- Body of a hob kettle. It holds 1.7 litres at the boil and carries the spout, handle and lid. 100,000 a year.
- Datum: the hob's surface and the kettle's upright axis.
- Floor: a separate 0.5 mm sheet with an upright wall 181 mm across. The watertight joint may take up to 185 mm across, between 0.5 and 4 mm high.
- Spout: comes through from inside, with a 37 mm flange and a 44 mm lap that bears on the inside. Its axis rises at 33° through a point 79 mm out and 94.8 mm high.
- The spout's lap, a rear bracket and the handle's feet all follow a shoulder of 70 mm radius, centred 20.3 mm out and 56.7 mm high.
- Lid: rests at 120.3 mm high on a ring 87 mm across. Its plug is 79.6 mm across and 16.4 mm deep. Sprung noses, 81 mm across from 13.9 mm below the rest, must catch.
- Loads: 22 N each at spout and rear bracket; steam at 3 kPa.
- Boiling water inside, a gas flame outside.

Boiling water and food call for stainless 304. At this volume I deep draw it from 0.5 mm sheet, then paint the outside with a baked paint that bears the flame's heat.

The wall is 182 mm across, so the floor's 181 mm wall plugs into it. The foot turns out and up into a hook for a double seam, which seals without a weld.

The shoulder keeps the given 70 mm radius, so lap, bracket and handle feet all fit it. The spout's hole is 37.6 mm, which centres the flange with 0.3 mm a side. It is pierced after drawing, so that the draw can't distort it.

The fill hole is a neck of 80 mm bore, with 0.2 mm a side round the lid's plug. A cone at 30° to the axis leads in from 83 mm and squeezes the noses. The straight neck ends 13 mm below the lid's rest. There its edge curls outward, which gives the noses a smooth edge to catch under and keeps a raw edge from the hand.

The part in FreeCAD (millimetres):

```python
"""Shell."""

import math

import FreeCAD as App
import Part
from FreeCAD import Vector

BODY_R, WALL_H = 91, 41
SHOULDER_R = 70
SHOULDER_ARCS = [(250, 5), (SHOULDER_R, 55), (22, 30)]  # radius and turn, from the wall to the top
SEAM_LOW, SEAM_TOP = 0.5, 4
BODY_T, BEND_R = 0.5, 1  # the sheet, and the outside radius of the neck's curl
FILL_R, NECK_H, NECK_CURL = 40, 13, 150  # the fill hole's neck, and the curl of its lower edge
NECK_RAMP, NECK_LEAD, NECK_BEND = 30, 2.5, 1.5  # the cone that leads into it
SPOUT_RISE, SPOUT_R = 33, 15.5
PORT_D = 37.6


def polar(length, angle):
    return Vector(length * math.cos(math.radians(angle)), 0, length * math.sin(math.radians(angle)))


def path(start, heading, *steps):
    """A line of stretches: a number runs straight on; (radius, degrees) bends, to the left if positive.

    A bend of radius 0 is a sharp corner."""
    at = start
    edges = []
    for step in steps:
        if isinstance(step, tuple):
            radius, turn = step
            side = math.copysign(90, turn)
            centre = at + polar(radius, heading + side)
            middle = centre + polar(radius, heading - side + turn / 2)
            end = centre + polar(radius, heading - side + turn)
            heading += turn
            if radius:
                edges.append(Part.Arc(at, middle, end).toShape())
        else:
            end = at + polar(step, heading)
            edges.append(Part.LineSegment(at, end).toShape())
        at = end
    return Part.Wire(edges)


def sheet_section(start, heading, steps, thickness):
    """The section of a sheet whose metal lies to the left of the line of steps."""
    back = [
        (step[0] - math.copysign(thickness, step[1]), -step[1]) if isinstance(step, tuple) else step
        for step in reversed(steps)
    ]
    return Part.Face(path(start, heading, *steps, (0, 90), thickness, (0, 90), *back, (0, 90), thickness))


def pressing(start, heading, steps, thickness):
    """A round piece of sheet along a line (radius, height)."""
    return sheet_section(start, heading, steps, thickness).revolve(Vector(0, 0, 0), Vector(0, 0, 1), 360)


(WALL_ARC_R, WALL_ARC_TURN), (_, SHOULDER_TURN), (TOP_ARC_R, _) = SHOULDER_ARCS
SHOULDER_CENTRE = Vector(BODY_R - WALL_ARC_R, 0, WALL_H) + polar(WALL_ARC_R - SHOULDER_R, WALL_ARC_TURN)
TOP_R = (SHOULDER_CENTRE + polar(SHOULDER_R - TOP_ARC_R, WALL_ARC_TURN + SHOULDER_TURN)).x
MOUTH = polar(NECK_LEAD, NECK_RAMP) + Vector(NECK_BEND, 0, NECK_BEND)
MOUTH_H, MOUTH_W = MOUTH.x, MOUTH.z
FOLD_LOW, FOLD_TOP = SEAM_LOW + 2.5 * BODY_T, SEAM_TOP - 1.5 * BODY_T
SPOUT_ROOT = SHOULDER_CENTRE + polar(SHOULDER_R, SPOUT_RISE)
SPOUT_WAY = polar(1, SPOUT_RISE)

# The foot is hooked up into the double seam; the neck's edge is curled away from the hand, and the lid catches under it
hook = [FOLD_TOP - FOLD_LOW, (BODY_T / 2, -180)]
neck = [TOP_R - FILL_R - MOUTH_W, (NECK_BEND, 90 - NECK_RAMP), NECK_LEAD, (NECK_BEND, NECK_RAMP), NECK_H - MOUTH_H]
line = [*hook, WALL_H - FOLD_LOW, *SHOULDER_ARCS, *neck, (BEND_R, NECK_CURL)]

shell = pressing(Vector(BODY_R + BODY_T, 0, FOLD_TOP), -90, line, BODY_T)
port = Part.makeCylinder(PORT_D / 2, 2 * SPOUT_R, SPOUT_ROOT - SPOUT_WAY * SPOUT_R, SPOUT_WAY)
port.rotate(Vector(0, 0, 0), Vector(0, 0, 1), -90)

result = shell.cut(port)
Part.show(result)
```
